On the inner end of an actuator's output shaft sits a drum that carries five adjustable switch cams, and this hub is its core. The shaft is 9.97 mm thick and ends at z=78, with a flat 3.5 mm from its axis and an M4 thread in its end. An M4 x 80 screw comes from a dial at z=8.5. Cams with 14.15 mm bores and keyed scale rings are stacked from z=91 down to 31. The rings' keys, 2.9 and 1.9 wide, stand opposite each other and reach in to 6.1 mm from the axis. A 50 N spring presses the stack from below, against a 12 mm E-clip 1.3 thick, whose lower face is at z=19.7. A bearing of 14.4 mm steadies the drum at z=12 to 15. The cams must follow the shaft without play. Build 20,000 a year.

Any play between hub and shaft shifts every switching angle. A tight bore would be hard to hold in plastic, so the round of the seat is free by 0.07 mm, and two crush ribs opposite the flat, 0.04 mm too high each, press flat on flat. They hold even if the screw relaxes. Glass-filled polyamide keeps the long hub stiff under the spring.

The 14 mm outside must be parallel. Drawn along its axis, half a degree of draft would add 1.4 mm of diameter over 82 mm. I therefore mould it lying in the parting, with a slide from each end for the bores.

A 28 mm flange at the top takes the spring's push. The two slots are 3 and 2 mm wide, so a scale ring fits one way only. A 2.5 mm floor carries the screw's pull to the shaft's end. Behind the narrow slot, where the shaft sits, only 0.9 mm remains, the weakest place.

The model, in build123d:

```python
"""Cam hub."""

from math import cos, radians, sin, tan
from build123d import *

SHAFT_D = 10
JOURNAL = SHAFT_D - 0.03  # the shaft's own diameter, within ISO 286 10 h9
SHAFT_FOOT = 78
SHAFT_FLAT = 3.5
DRUM_TOP, DRUM_FOOT, DRUM_FLANGE, DRUM_D, DRUM_BORE, DRUM_FLOOR = 94, 8.5, 3, 14, 8, 2.5
DRUM_KEYS, DRUM_KEY_DEPTH = {0: 3, 180: 2}, 1  # direction and width of the hub's two slots, unlike so that a ring fits one way only
SLAB_DRAFT = 0.6
RIB_WAYS, RIB_D, RIB_LENGTH, RIB_PRESS = (135, 225), 1.2, 8, 0.08  # crush ribs press the hub's flat on the shaft's, so that the drum has no backlash
HUB_LEAD = 1
CAM_T = 3
SCALE_R = 14
CLIP_Z, CLIP_GROOVE, CLIP_T = 19.7, 12, 1.3  # DIN 6799 12
UP = (Align.CENTER, Align.CENTER, Align.MIN)


def slope(angle):
    return tan(radians(angle))


def polar(radius, angle, start=(0, 0)):
    return start[0] + radius * cos(radians(angle)), start[1] + radius * sin(radians(angle))


def profile(points):
    """The half section of a round piece, from points (radius, z)."""
    with BuildSketch(Plane.XZ) as sketch:
        with BuildLine():
            Polyline(*points, close=True)
        make_face()
    return sketch.sketch


def turned(points):
    with BuildPart() as part:
        revolve(profile(points), Axis.Z)
    return part.part


def peg(radius, z0, z1, draft):
    """A round boss or core pin that has its radius at z0 and widens toward z1."""
    return turned([(0, z0), (radius, z0), (radius + abs(z1 - z0) * slope(draft), z1), (0, z1)])


def hub_cores():
    """The flatted seat for the shaft with its crush ribs, and the long core from the dial's end."""
    with BuildPart() as seat:
        with BuildSketch(Plane.XY.offset(SHAFT_FOOT)):
            Circle(SHAFT_D / 2 + 0.06)
            with Locations((SHAFT_FLAT, 0)):
                Rectangle(SHAFT_D, SHAFT_D, align=(Align.MIN, Align.CENTER), mode=Mode.SUBTRACT)
        extrude(amount=DRUM_TOP - SHAFT_FOOT)
        with Locations(*[(*polar((JOURNAL - RIB_PRESS + RIB_D) / 2, way), SHAFT_FOOT) for way in RIB_WAYS]):
            Cylinder(RIB_D / 2, RIB_LENGTH, align=UP, mode=Mode.SUBTRACT)
        add(peg(2.2, SHAFT_FOOT - DRUM_FLOOR, SHAFT_FOOT, 0))
    length = SHAFT_FOOT - DRUM_FLOOR - DRUM_FOOT
    return seat.part, peg(DRUM_BORE / 2 - length * slope(0.55), SHAFT_FOOT - DRUM_FLOOR, DRUM_FOOT, 0.55)


def drafted_slab(parting, bottom, top, top_draft=0):
    """A slab whose underside rises both ways from the parting at that x."""
    with BuildPart() as slab:
        with BuildSketch(Plane.XZ):
            Polygon(*[(parting + dx, bottom + abs(dx) * slope(SLAB_DRAFT)) for dx in (-50, 0, 50)], *[(parting + dx, top - abs(dx) * slope(top_draft)) for dx in (50, 0, -50)], align=None)
        extrude(amount=100, both=True)
    return slab.part


r, under = DRUM_D / 2, DRUM_TOP - DRUM_FLANGE
with BuildPart() as hub:
    add(peg(SCALE_R, under, DRUM_TOP, 0))
    add(drafted_slab(0, under, DRUM_TOP), mode=Mode.INTERSECT)
    revolve(profile([(0, DRUM_FOOT), (r - 0.5, DRUM_FOOT), (r, DRUM_FOOT + 0.5), (r, CLIP_Z), (CLIP_GROOVE / 2, CLIP_Z), (CLIP_GROOVE / 2, CLIP_Z + CLIP_T + 0.05),
                     (r, CLIP_Z + CLIP_T + 0.05), (r, DRUM_TOP), (0, DRUM_TOP)]), Axis.Z)
    for way, width in DRUM_KEYS.items():
        with Locations(Rot(0, 0, way) * Pos(r - DRUM_KEY_DEPTH, 0, DRUM_FOOT)):
            Box(2, width, under - CAM_T + 1 - DRUM_FOOT, align=(Align.MIN, Align.CENTER, Align.MIN), mode=Mode.SUBTRACT)
    add(list(hub_cores()), mode=Mode.SUBTRACT)
    chamfer(hub.faces().sort_by(Axis.Z)[-1].inner_wires()[0].edges(), HUB_LEAD)

result = hub.part
```
